A 28 mm rubber conduit leaves a robot's turret and rises to its swinging lower arm. Where it leaves, it needs something to lie on, so that it does not kink or chafe as the arm moves.

The support is an aluminium block with a flat top 50.8 long, in the conduit's direction, and 64 wide. Datum is the centre of that top. Four M5 threads are at (±15, ±25). They also hold a strap over the conduit, with the guide between strap and block.

Ahead of the block's centre, a tray's edge lies just under 1 mm below the block's top, from 39 to 70 mm. Beyond it the space is free to 130 mm, and 25 mm down. The conduit sags and bends sideways there as the arm swings, with only its own weight and stiffness as load. Talc and rubber dust, indoors. 120 a year.

The conduit rubs here on every cycle, which would soon wear paint away. Stainless 304 sheet needs none. At 120 a year a laser-cut blank with one bend is cheap and needs no tool of its own.

The sheet is 3.04 thick and 64 wide, like the block. It starts 32 behind the block's centre and runs 92 ahead, so the conduit is carried for about 67 mm past the block. Then a 22 mm lip turns down by 40°. Where the conduit sags, it rests on the outside of that fold, which has a radius of about 9, and not on a cut edge. The flat part passes over the tray's edge before the lip turns down. The lip ends 109 ahead and about 13 down, inside the free space.

Four 5.5 holes at (±15, ±25) let the strap's own screws pass through into the block, so the guide needs no fasteners of its own.

CAD program (FreeCAD, mm):

```python
"""Conduit guide."""

import math
import FreeCAD as App
import Part
from FreeCAD import Vector


def polar(radius, angle, about=(0, 0)):
    return about[0] + radius * math.cos(math.radians(angle)), about[1] + radius * math.sin(math.radians(angle))


def four(x, y, about=(0, 0)):
    return [(about[0] + sx * x, about[1] + sy * y) for sx, sy in ((1, 1), (-1, 1), (-1, -1), (1, -1))]


CLEAR = {3: 3.4, 4: 4.5, 5: 5.5, 6: 6.6, 8: 9, 10: 11, 12: 13.5, 16: 17.5}
GUIDE_BLOCK = (50.8, 64, 38.1)
GUIDE_THICK = 3.04
GUIDE_LONG = 92
GUIDE_DROP = 22
GUIDE_ANGLE = 40
GUIDE_BEND = 6
STRAP_HOLES = (15, 25)


def strap_screws(at):
    return four(*STRAP_HOLES, at)


def fillet_at(shape, x, z, radius):
    """Round the edge along Y whose middle is at (x, 0, z)."""
    edges = [e for e in shape.Edges if (e.CenterOfMass - Vector(x, 0, z)).Length < 1e-3]
    return shape.makeFillet(radius, edges)


GUIDE_PATH = [(-32, GUIDE_THICK), (GUIDE_LONG, GUIDE_THICK), polar(GUIDE_DROP, -GUIDE_ANGLE, (GUIDE_LONG, GUIDE_THICK))]

# The underside of the sheet, from the tip of the drop back to the flat end
inner_bend = (GUIDE_LONG - GUIDE_THICK * math.tan(math.radians(GUIDE_ANGLE / 2)), 0)
underside = [polar(GUIDE_THICK, -GUIDE_ANGLE - 90, GUIDE_PATH[-1]), inner_bend, (-32, 0)]

points = [Vector(x, -GUIDE_BLOCK[1] / 2, z) for x, z in GUIDE_PATH + underside]
profile = Part.Face(Part.makePolygon(points + points[:1]))
part = profile.extrude(Vector(0, GUIDE_BLOCK[1], 0))
part = fillet_at(part, *GUIDE_PATH[1], GUIDE_BEND + GUIDE_THICK)
part = fillet_at(part, *inner_bend, GUIDE_BEND)

for x, y in strap_screws((0, 0)):
    part = part.cut(Part.makeCylinder(CLEAR[5] / 2, 3 * GUIDE_THICK, Vector(x, y, -GUIDE_THICK)))

result = part
Part.show(result)
```
